Twelve of these make up the bladed part of an oven's fan wheel, and each oven has two wheels: 9,600 a year.

The wheel has a 2 mm back disc and a 1.5 mm front ring, both 330 mm across, with 90 mm between their inner faces. Each has twelve slots, 20.2 mm long in the radial direction and 1.7 mm wide, centred 135 mm from the axis. The ring's intake is 230 mm across. Disc and ring are 304, and the blades are welded into the slots.

It runs at 1,400 rpm in air at 230 °C, and water is thrown at it for steam. The wheel must run true enough to balance, so the parts have to be alike. Nothing may stand out beyond the disc's edge or its outer faces.

At 9,600 a year the blade should need no forming at all. It is a flat laser blank of 1.5 mm 304, tumbled, which stands radially in the wheel. Flat blanks come out alike, which helps the balance, and 304 stands the steam and welds to the disc.

The body is 90 mm high, so it sets the gap between disc and ring. It is 56 mm wide and reaches from 107 to 163 mm from the axis, 2 mm inside the rim.

A 20 mm tab at each end drops into its slot with 0.1 mm on every side. The tabs are 2 and 1.5 mm long and end flush with the outer faces, ready for welding.

A blade weighs 0.061 kg and pulls outward with 0.061 × 146.6² × 0.135 = 177 N. Shared by two tabs of 30 mm², that is 3 MPa.

CAD program (OpenSCAD, mm):

```openscad
// Fan blade.

$fn = 96;

SHEET = 1.5;
PLATE = 2;
BLADE_W = 56;
BLADE_H = 90;
TAB = 20;

module blade() {
    translate([-BLADE_W / 2, -SHEET / 2, 0])
        cube([BLADE_W, SHEET, BLADE_H]);
}

module tabs() {
    translate([-TAB / 2, -SHEET / 2, -PLATE])
        cube([TAB, SHEET, PLATE + BLADE_H + SHEET]);
}

union() {
    blade();
    tabs();
}
```
